A small orchard carrier has an open load bed. This part closes one long side of it, inside a frame of 30 mm square tubes.

Heights are from the top of the floor, lengths from mid-length.
- The bottom tube is 1,290 mm long and lies from 0 to 30 mm high.
- The top tube is 630 mm long, with its top at 365 mm.
- 45° tubes join them; their outer faces run from 650 mm out at 30 mm high to 315 mm out at 365 mm high.
- Two posts stand at ±210 mm.
- The floor's ends are bent up, and the bends begin at ±645 mm.
- Crates slide along the inner face, so nothing may stand out there.
- Loose soil heaped to the top presses with about 2 kPa at the floor.
- Rain, mud and knocks; low weight matters.
- 600 a year.

The tubes carry the frame's loads, so this part only has to span the fields between them. I make it one flat sheet on the inside of the tubes, which leaves the crates a smooth face.

The largest field lies between the posts: 390 mm long and 305 mm high. With the full 2 kPa over all of it and clamped edges, 0.4 x 0.002 x 305² / 1.2² gives about 52 MPa. So 1.2 mm of S235 is enough, and it keeps the weight down.

The outline follows the frame. It is 1,290 mm long at the floor, which stops it where the floor's bends begin. It rises straight for 35 mm, then follows the outer faces of the 45° tubes up to 630 mm at the top, 365 mm high. Every edge is therefore backed by a tube for welding. Laser cutting gives this outline without a tool, there are no folds, and the sheet is powder coated with the bed.

The part in build123d (millimetres):

```python
"""Bed wall."""

import math
from build123d import *

TUBE = 30
BED_L = 1300
FLOOR_Z = 305
WALL_Z = 670
FLOOR_T = 2
FLOOR_BEND = 3
WALL_T = 1.2
SILL_Z = FLOOR_Z + TUBE
SILL_L = BED_L - 2 * (FLOOR_T + FLOOR_BEND)
SLOPE = 45
WALL_TOP_L = 630
SLOPE_X = WALL_TOP_L / 2 + (WALL_Z - SILL_Z) / math.tan(math.radians(SLOPE))

shoulder = TUBE + SLOPE_X - SILL_L / 2
with BuildPart() as wall:
    with BuildSketch():
        Polygon((-SILL_L / 2, 0), (SILL_L / 2, 0), (SILL_L / 2, shoulder), (WALL_TOP_L / 2, WALL_Z - FLOOR_Z), (-WALL_TOP_L / 2, WALL_Z - FLOOR_Z), (-SILL_L / 2, shoulder), align=None)
    extrude(amount=WALL_T)

result = wall.part
```
